When a wire rope grip hangs slack, the rope could fall out of its open side. This part closes that side and is swung away by a gloved finger to load the rope.

Datum: the pivot axis, with the rope running along x, between y 26 and 46.

- It turns on a 17.75 mm journal, 4 mm long, under a 22 mm head. A wave washer below it, 27 mm across, takes 1 mm of that length and presses with 120 N.
- A fixed peg of 9.5 mm diameter at x 14.5, y 49 stops it when shut. The peg stands 2 mm higher than the room for this part.
- It swings clockwise to open, seen from the head.
- It carries none of the hoist's pull, only the weight and nudges of a slack rope.
- Rain, mud and knocks in a truck are normal.
- 6,000 are needed a year, as cheaply as possible.

With no working load to carry, this can be the cheapest piece in the grip: a flat blank of S235 strip, pierced and cut in one stroke of a die. The journal leaves 3 mm beside the pressed washer, so the strip is 3 mm thick.

The bore is 18 mm, for 0.25 mm of play. The end round it has a 16.3 mm radius, which leaves 7.3 mm of metal beside the hole, more than twice the thickness, so the die can pierce it cleanly. The arm is 28 mm wide at the pivot and ends in a hook that reaches round the far side of the peg. The arm's edge meets the peg and stops the swing; turning clockwise takes it straight off.

The washer's friction holds it where the hand leaves it, so it needs no catch. All outside corners are round. Tumbling takes off the burr, and zinc plating keeps the rust away.

The model, in OpenSCAD:

```openscad
/*
Latch. Origin on the pivot axis, underside at z = 0, the pin's head above.

Drawn with the arm along y; to shut on the peg it is turned 33 degrees clockwise from here, seen from the head.
*/

$fn = 96;

LATCH_BORE = 18;
LATCH_T = 3;
LATCH_R = 16.3;
LATCH_W = 28;
HOOK = [[[7.7, 70], 14], [[-21, 70], 14], [[-31, 48.5], 4], [[-8.7, 59], 4.3]]; // corners and radii: back, crown, tip, throat
ROOT_R = 15;
ROLL_R = 0.4;
ROLL_STEPS = 8;
eps = 0.01;

arm = [[LATCH_W / 2, 0], for (h = HOOK) h[0], [-LATCH_W / 2, 0]];

function unit(v) = v / norm(v);
function heading(v) = atan2(v.y, v.x);

// An arc is [centre, radius, start angle, end angle]; outlines run counterclockwise.

// arc that rounds corner p, between its neighbours a and b
function corner_arc(a, p, b, r) =
    let (
        u = unit(p - a),
        v = unit(b - p),
        turn = atan2(cross(u, v), u * v),
        s = sign(turn),
        centre = p - u * r * tan(abs(turn) / 2) + s * r * [-u.y, u.x],
        start = heading(u) - s * 90
    )
    [centre, r, start, start + turn];

// outward normal of the arm's flank from foot to top; side is 1 for right, -1 for left
function flank_normal(foot, top, side) =
    let (u = unit(top - foot)) side * [u.y, -u.x];

// centre of the fillet between that flank and the round
function root_centre(foot, top, side) =
    let (
        n = flank_normal(foot, top, side),
        d = foot * n + ROOT_R
    )
    n * d + unit(top - foot) * sqrt(pow(LATCH_R + ROOT_R, 2) - d * d);

// points of an arc moved inwards by inset, leaving out skip points at each end
function arc_points(arc, inset, skip = 0) =
    let (
        sweep = arc[3] - arc[2],
        n = ceil(abs(sweep) * $fn / 360),
        r = arc[1] - sign(sweep) * inset
    )
    [for (i = [skip : n - skip])
        let (a = arc[2] + sweep * i / n)
        arc[0] + r * [cos(a), sin(a)]];

// the two corners where the arm meets the round
right_root = root_centre(arm[0], arm[1], 1);
left_root = root_centre(arm[5], arm[4], -1);

round_arc = [[0, 0], LATCH_R, heading(left_root), heading(right_root) + 360];
arm_arcs = [
    [right_root, ROOT_R, heading(-right_root), heading(-flank_normal(arm[0], arm[1], 1))],
    for (i = [0 : len(HOOK) - 1]) corner_arc(arm[i], arm[i + 1], arm[i + 2], HOOK[i][1]),
    [left_root, ROOT_R, heading(-flank_normal(arm[5], arm[4], -1)), heading(-left_root)]
];

function outline(inset) = concat(
    arc_points(round_arc, inset, 1),
    [for (arc = arm_arcs) each arc_points(arc, inset)]
);

module blank() {
    // inset and height of each ring
    levels = [
        [0, 0],
        // roll-over of the blanked edge
        for (i = [0 : ROLL_STEPS])
            let (a = 90 * i / ROLL_STEPS)
            [ROLL_R * (1 - cos(a)), LATCH_T - ROLL_R + ROLL_R * sin(a)]
    ];
    n = len(outline(0));
    top = (len(levels) - 1) * n;

    polyhedron(
        points = [for (l = levels) for (p = outline(l[0])) [p.x, p.y, l[1]]],
        faces = [
            [for (i = [0 : n - 1]) i],
            [for (i = [0 : n - 1]) top + n - 1 - i],
            for (k = [0 : len(levels) - 2]) for (i = [0 : n - 1])
                let (
                    j = (i + 1) % n,
                    lo = k * n,
                    hi = lo + n
                )
                each [[lo + i, hi + i, hi + j], [lo + i, hi + j, lo + j]]
        ],
        convexity = 6
    );
}

module latch() {
    difference() {
        blank();
        translate([0, 0, -eps])
            cylinder(d = LATCH_BORE, h = LATCH_T + 2 * eps);
    }
}

latch();
```
